When its battery is dead, a 120 kg wheeled robot is pulled home by a point at the middle of its rear wall. Design that point.

- Rear wall: 3 mm aluminium 5052, upright, with a slot 8.2 mm wide and 16.3 high. The slot's middle is 27 above the body's underside.
- Pull: 350 N, level, straight back or up to 45 degrees to either side.
- It must take a hook or shackle pin of up to 16 mm.
- Room: nothing below the body's underside, and no more than 80 behind the wall, where the tyres end.
- The slot must end up watertight. Used outdoors, handled with bare hands.
- 120 a year.

The angled pull decides the thickness. At 45 degrees it has a side component of 247 N, which acts at the far edge of the hole, 31 mm from the wall. On a section 40 x 7.9 mm that gives 18 MPa. Plain 3 mm sheet would see about 124 MPa, well over the 65 MPa or so that annealed 5052 is sure to stand beside a weld.

So I laser-cut the lug from 8 mm 5052 plate, which also fills the slot and welds to the wall. A tab 16 wide and 3 deep places it and ends flush inside; a weld all round seals the slot.

The hole is 18 mm for the 16 mm pin, centred 22 from the wall. The lug is 40 high and 42 long, which leaves 11 mm of metal beside and behind the hole. Corners of 19 mm radius make the end nearly a half circle, with no corner to catch a hand. But the laser leaves square edges on both faces and round the hole, and these can cut bare fingers. So before the lug is welded on, they are broken by 0.5 mm round the hole and wherever the lug stands clear of the wall. The tab stays square, to fill the slot.

The model, in FreeCAD:

```python
"""Tow lug. Its tab sits in the rear wall's slot, which the weld all round the lug seals.

Drawn lying flat: x is up, from the slot's middle, and y is back, from the wall's outer face.
"""

import math
import FreeCAD as App
import Part
from FreeCAD import Vector

SHEET = 3.04
TOW_L = 42
TOW_H = 40
TOW_T = 7.94
TOW_HOLE = 18
TOW_TAB = 16
TOW_EDGE = 0.5  # broken off the cut edges that a hand meets

TOW_HOLE_AT = Vector(0, TOW_L - TOW_H / 2, 0)

# The rear corners' arcs leave a short flat between them
radius = TOW_H / 2 - 1
arc_x = TOW_H / 2 - radius
arc_y = TOW_L - radius
reach = radius * math.sqrt(0.5)

sides = Part.makePolygon([
    Vector(-TOW_H / 2, arc_y, 0),
    Vector(-TOW_H / 2, 0, 0),
    Vector(-TOW_TAB / 2, 0, 0),
    Vector(-TOW_TAB / 2, -SHEET, 0),
    Vector(TOW_TAB / 2, -SHEET, 0),
    Vector(TOW_TAB / 2, 0, 0),
    Vector(TOW_H / 2, 0, 0),
    Vector(TOW_H / 2, arc_y, 0),
])
right_arc = Part.Arc(
    Vector(TOW_H / 2, arc_y, 0),
    Vector(arc_x + reach, arc_y + reach, 0),
    Vector(arc_x, TOW_L, 0),
).toShape()
flat = Part.LineSegment(Vector(arc_x, TOW_L, 0), Vector(-arc_x, TOW_L, 0)).toShape()
left_arc = Part.Arc(
    Vector(-arc_x, TOW_L, 0),
    Vector(-arc_x - reach, arc_y + reach, 0),
    Vector(-TOW_H / 2, arc_y, 0),
).toShape()
TOW_LUG = Part.Wire(sides.Edges + [right_arc, flat, left_arc])

lug = Part.Face(TOW_LUG).extrude(Vector(0, 0, TOW_T))
lug = lug.cut(Part.makeCylinder(TOW_HOLE / 2, TOW_T, TOW_HOLE_AT))

# Both faces, round the hole and behind the wall; the tab and its shoulders stay square
edges = [
    e for e in lug.Edges
    if abs(e.CenterOfMass.z - TOW_T / 2) > TOW_T / 4 and e.CenterOfMass.y > 1e-6
]
lug = lug.makeChamfer(TOW_EDGE, edges)

result = lug
Part.show(result)
```
